Below a manipulator's wrist, a heavy tool swivels by hand about a vertical axis. A small air cylinder on the tool brakes it by pushing a shoe up against a fixed disc. We need the piece that carries this cylinder. Measure downward from the disc's braking face, and outward from the swivel axis.

- Tool hub: steel tube, 75 mm outside, starting 31 mm down.
- Brake axis: 82 mm out, parallel to the hub.
- Cylinder: 77 mm square, its front face 61 mm down, with four M8 threads 18 mm deep on a 56.5 mm square. The screws enter from above.
- A shoe guide with a seat 40 mm across and 19 mm long is pressed in from above, on the brake axis.
- Thrust 2.3 kN, away from the disc; drag 0.9 kN at the braking face.
- 40 a year.

This is a short cantilever, and a flat plate does it: 20 mm S355, laser-cut and welded to the hub. The thickness gives the guide's 19 mm seat its full length, and leaves an M8 x 35 screw 15 mm of thread in the cylinder.

The plate is 80 mm wide, just more than the cylinder. At the hub the thrust bends it with 2.3 kN x 45 mm = 104 Nm on 5,300 mm³, about 20 MPa, so stiffness and seating set the size, not strength. Its inner end is cut out to 75.4 mm and reaches round about 100 degrees of the hub. That squares it for welding and gives a long seam against the drag.

The 40 mm bore is finished for the press fit. The four screw holes are 9 mm, so the cylinder can be lined up with the guide before it is tightened.

CAD program (CadQuery, mm):

```python
"""Tool brake bracket.

The origin is on the brake axis, in the plate's upper face, 41 mm below the disc's braking face.
z points down and x outward, so the swivel axis is at x = -82.
"""

import cadquery as cq

WELD_GAP = 0.4
CLEAR = {5: 5.5, 6: 6.6, 8: 9, 10: 11, 12: 13.5, 14: 15.5, 16: 16.5, 20: 25}
BRACKET_W = 80
SWIVEL_BRAKE = (77, 59, 56.5, 16, 10)
SWIVEL_BRACKET_T = 20
SHOE_GUIDE_SEAT = 40
SWIVEL_BRAKE_R = 82
TOOL_HUB_D = 75

half, pitch = BRACKET_W / 2, SWIVEL_BRAKE[2]

result = (
    cq.Workplane("XY")
    .box(58 + half, BRACKET_W, SWIVEL_BRACKET_T, centered=(False, True, False))
    .translate((-58, 0, 0))
    .edges("|Z and >X")
    .fillet(6)
)
result = (
    result.cut(
        cq.Workplane("XY")
        .center(-SWIVEL_BRAKE_R, 0)
        .circle((TOOL_HUB_D + WELD_GAP) / 2)
        .extrude(SWIVEL_BRACKET_T)
    )
    .cut(cq.Workplane("XY").circle(SHOE_GUIDE_SEAT / 2).extrude(SWIVEL_BRACKET_T))
    .cut(
        cq.Workplane("XY")
        .rarray(pitch, pitch, 2, 2)
        .circle(CLEAR[8] / 2)
        .extrude(SWIVEL_BRACKET_T)
    )
)
```
